Below the feed block of a crimping applicator hangs a pawl that pushes the terminal strip forward; this part carries the pawl's 4 mm hardened pin and lets the setter move it across the strip. Taken from the pin's axis, the block's underside is 11 mm above, with a groove 13 mm wide and 1 mm deep running front to back and an M4 screw coming down through it over the middle of the pawl, and a fixed cover lies 8.5 mm below when the lever that carries the block hangs plumb. That lever's pivot is 92.5 mm above the pin; it swings the block back by up to about 14°, and the block can be set up to 7 mm further forward on it. The pawl is 9 mm thick, its top edge passes 3.7 mm above the pin and falls by 7° towards the nose, and it must be able to turn 25° nose-up from level, measured against the block. It passes on 17 N of feed force once a second; production is 1,000 a year.

The pawl needs support on both sides and room to swing, which makes this a fork. I mill it from C45 as a block 18 mm wide, 16 mm deep and 15 mm high.

The slot is 9.12 mm wide, so the pawl has 0.06 mm on each side. Its roof is 7 mm above the pin, and the pawl touches the roof's edge only at about 26°. Cheeks of 3.44 mm remain; under 17 N the pin presses on them with 17 / (2 × 4 × 3.44) = 0.6 MPa, so strength does not set their size. They end 4 mm below the pin, at least 3 mm clear of the cover at every feed setting.

The pin is pressed into a 3.98 mm hole, reamed through both cheeks in one pass to keep them in line. On top, a tongue 12.94 mm wide slides in the block's groove and keeps the pawl square. Roof and tongue together give the M4 screw 5 mm of thread. The bracket is blackened.

The model, in OpenSCAD:

```openscad
// Pawl bracket, fork downwards. Heights count from the pivot of the lever that
// carries the feed block, 92.5 mm above the pin's axis; x points the way the
// strip is fed, y to the back.

$fn = 96;

PLAY = 0.06;
EDGE = 0.5;  // overshoot of the cutters

PAWL_Z = -92.5;
BEAM_X = 9;
BEAM_Z = [-81.5, -76];
KEY_W = 13;
KEY_H = 1;
BRACKET_Y = [-6, 10];
BRACKET_BOTTOM = -96.5;
FORK_TOP = -85.5;
PAWL_Y = [-2.5, 6.5];
PIN_D = 4;
PAWL_MID = (PAWL_Y[0] + PAWL_Y[1]) / 2;

function centred(width) = [-width / 2, width / 2];

module block(x, y, z) {
    translate([x[0], y[0], z[0]])
        cube([x[1] - x[0], y[1] - y[0], z[1] - z[0]]);
}

// A through hole along +z, from its mouth at the origin
module drill(d, depth) {
    translate([0, 0, -EDGE])
        cylinder(d = d, h = depth + 2 * EDGE);
}

module bracket() {
    difference() {
        union() {
            block([-BEAM_X, BEAM_X], BRACKET_Y, [BRACKET_BOTTOM, BEAM_Z[0]]);
            // key, rooted in the body
            block(centred(KEY_W - PLAY), BRACKET_Y, [BEAM_Z[0] - EDGE, BEAM_Z[0] + KEY_H]);
        }

        // fork slot for the pawl
        block([-BEAM_X - EDGE, BEAM_X + EDGE],
              [PAWL_Y[0] - PLAY, PAWL_Y[1] + PLAY],
              [BRACKET_BOTTOM - EDGE, FORK_TOP]);

        // pin, ream through
        translate([0, BRACKET_Y[0], PAWL_Z])
            rotate([-90, 0, 0])
                drill(PIN_D - 0.02, BRACKET_Y[1] - BRACKET_Y[0]);

        // screw, tap through
        translate([0, PAWL_MID, BEAM_Z[0] + KEY_H])
            rotate([180, 0, 0])
                drill(4, BEAM_Z[0] + KEY_H - FORK_TOP);
    }
}

bracket();
```
